This part closes the gear case of a floor robot's right wheel and carries the inner ends of its shafts. Datum: the wheel axle, and the case's outer face, from which heights run inward.

The case's rim is at height 15.5. The walls lean in by 0.6°, so that the rim lies 0.16 mm inside the outline at height 0, which is a band round these circles (ahead, up; radius): 0, 0; 15.5. 27.6, 6; 13.2. 46.5, 5; 14. −4, 16.5; 3.4. 27, −11.5; 3.4. Bosses for 2.2 mm screws stand at 27, −11.5; 55, 11; and −4, 16.5.

Three 2 mm gear pins end at height 17, at 38.2, −1.5; 27.6, 6; and 16.7, −1.5. Their gears' faces are at 15.2, 14.8 and 11.2. The axle ends at 16, in a 5 × 8 × 4 bush from 12.3 to 16.3 that takes up to 20 N sideways. Grease must stay in and hair out. The chassis begins at height 19.9. We build 100,000 a year.

The shafts need steady support on this side, so I mould the cover in PA6 with 30% glass, as a 2 mm plate. A lip 1.2 mm wide laps 1.5 mm down over the case's rim, which keeps grease in and hair out.

The bush sits in a blind boss of 11.6 mm, pressed in with 0.04 mm at its mouth. Behind it 1.2 mm of plastic closes off the axle.

Each gear pin enters a blind hole with 0.2 mm left beyond its end, so it stays captive without a press fit. The plate alone is too thin for these holes. Small bosses 0.8 mm high on the outside leave floors of 1.1 mm. On the inside, bosses reach to 0.2 mm from each gear and hold it in place along its pin.

The screw heads are sunk 0.8 mm. They end at height 18.5, clear of the chassis at 19.9.

CAD program (CadQuery, mm):

```python
"""Right wheel cover. The origin is on the wheel axle, at the case's outer face; x runs backward, y up and z inward."""

import math
import cadquery as cq

WALL = 2
DRAFT = 0.6
PLAY = 0.2
TIGHT = 0.04
SMALL_HOLE = 2.5
SMALL_RECESS = (4.8, 0.8)
PINION = (12, 0.5)
FIRST = ((30, 0.5), (12, 0.5), 7)  # wheel, pinion, length
SECOND = ((40, 0.5), (12, 0.6), 7)
THIRD = ((32, 0.6), (12, 0.8), 8.8)
AXLE_GEAR = (30, 0.8)
GEAR_PIN = 2
PIN_FLOOR = 1
WHEEL_PIN = 16
CASE_H = 15.5
WHEEL_MOTOR = (-46.5, 5)
WHEEL_LEVELS = {"pinion": 7.5, "first": 8.2, "second": 14.8, "third": 11.2, "output": 2.6}
WHEEL_CASE_SCREWS = [(-27, -11.5), (-55, 11), (4, 16.5)]
WHEEL_BUSH = (5, 8, 4)
INNER_BUSH = 12.3


def polar(r, angle, about=(0, 0)):
    return about[0] + r * math.cos(math.radians(angle)), about[1] + r * math.sin(math.radians(angle))


def bearing(a, b):
    return math.degrees(math.atan2(b[1] - a[1], b[0] - a[0]))


def meet(a, ra, b, rb):
    """The point ra from a and rb from b, to the left of the line from a to b."""
    d = math.dist(a, b)
    return polar(ra, bearing(a, b) + math.degrees(math.acos((ra * ra + d * d - rb * rb) / (2 * ra * d))), a)


def centres(one, other):
    return (one[0] + other[0]) * one[1] / 2


WHEEL_MESHES = [(PINION, FIRST[0]), (FIRST[1], SECOND[0]), (SECOND[1], THIRD[0]), (THIRD[1], AXLE_GEAR)]
WHEEL_FIRST, WHEEL_THIRD = polar(centres(*WHEEL_MESHES[0]), -38, WHEEL_MOTOR), polar(centres(*WHEEL_MESHES[3]), 185)
WHEEL_SECOND = meet(WHEEL_FIRST, centres(*WHEEL_MESHES[1]), WHEEL_THIRD, centres(*WHEEL_MESHES[2]))
WHEEL_TRAIN = [WHEEL_MOTOR, WHEEL_FIRST, WHEEL_SECOND, WHEEL_THIRD, (0, 0)]
WHEEL_HULL = [(0, 0, 15.5), (*WHEEL_SECOND, 13.2), (*WHEEL_MOTOR, 14), (*WHEEL_CASE_SCREWS[2], 3.4), (*WHEEL_CASE_SCREWS[0], 3.4)]


def discs(places, d, z0, z1, draft=DRAFT):
    """Round solids from z0 to z1, which narrow toward z1 by the draft."""
    return cq.Workplane("XY", origin=(0, 0, z0)).pushPoints(places).circle(d / 2).extrude(z1 - z0, taper=draft)


def hull(circles, z0, z1, grow=0):
    """A band drawn tight round circles (x, y, r), from z0 to z1, which narrows toward z1 by the draft."""
    outer = [max(circles, key=lambda c: polar(1, a)[0] * c[0] + polar(1, a)[1] * c[1] + c[2]) for a in range(0, 360, 3)]
    ring = [c for k, c in enumerate(outer) if c != outer[k - 1]]
    leave = [bearing(a, b) - math.degrees(math.acos((a[2] - b[2]) / math.dist(a[:2], b[:2]))) for a, b in zip(ring, ring[1:] + ring[:1])]
    outline = cq.Workplane("XY", origin=(0, 0, z0))
    for k, c in enumerate(ring):
        start, sweep = leave[k - 1], (leave[k] - leave[k - 1]) % 360
        first = polar(c[2] + grow, start, c)
        outline = outline.lineTo(*first) if k else outline.moveTo(*first)
        outline = outline.threePointArc(polar(c[2] + grow, start + sweep / 2, c), polar(c[2] + grow, start + sweep, c))
    return outline.close().extrude(z1 - z0, taper=DRAFT)


def gear_lid(circles, height, screws):
    """A cover whose rim laps over its case; the screws' heads are sunk, to keep clear of the chassis."""
    return (
        hull(circles, height + WALL, height - 1.5, 1.2)
        .cut(hull(circles, height - 1.5, height))
        .cut(discs(screws, SMALL_HOLE, height, height + WALL, 0))
        .cut(discs(screws, SMALL_RECESS[0], height + WALL, height + WALL - SMALL_RECESS[1]))
    )


def make_right_wheel_cover():
    levels = WHEEL_LEVELS
    cover = gear_lid(WHEEL_HULL, CASE_H, WHEEL_CASE_SCREWS)
    for place, foot in ((WHEEL_FIRST, levels["first"] + FIRST[2]), (WHEEL_SECOND, levels["second"]), (WHEEL_THIRD, levels["third"])):
        cover = cover.union(discs([place], 4.6, CASE_H, foot + PLAY))
    bush_hole = WHEEL_BUSH[1] - TIGHT
    lead_in = cq.Solid.makeCone(bush_hole / 2 + 0.3, bush_hole / 2 - 0.1, 0.4, cq.Vector(0, 0, INNER_BUSH), cq.Vector(0, 0, 1))
    return (
        cover.union(discs(WHEEL_TRAIN[1:4], 4.6, CASE_H + WALL, WHEEL_PIN + 2 * PIN_FLOOR + 0.3))
        .cut(discs(WHEEL_TRAIN[1:4], GEAR_PIN + 0.26, 11, PIN_FLOOR + WHEEL_PIN + PLAY))
        .union(discs([(0, 0)], WHEEL_BUSH[1] + 3.6, CASE_H, INNER_BUSH))
        .cut(discs([(0, 0)], bush_hole, INNER_BUSH, INNER_BUSH + WHEEL_BUSH[2]))
        .cut(cq.Workplane(obj=lead_in))
    )


result = make_right_wheel_cover()
```
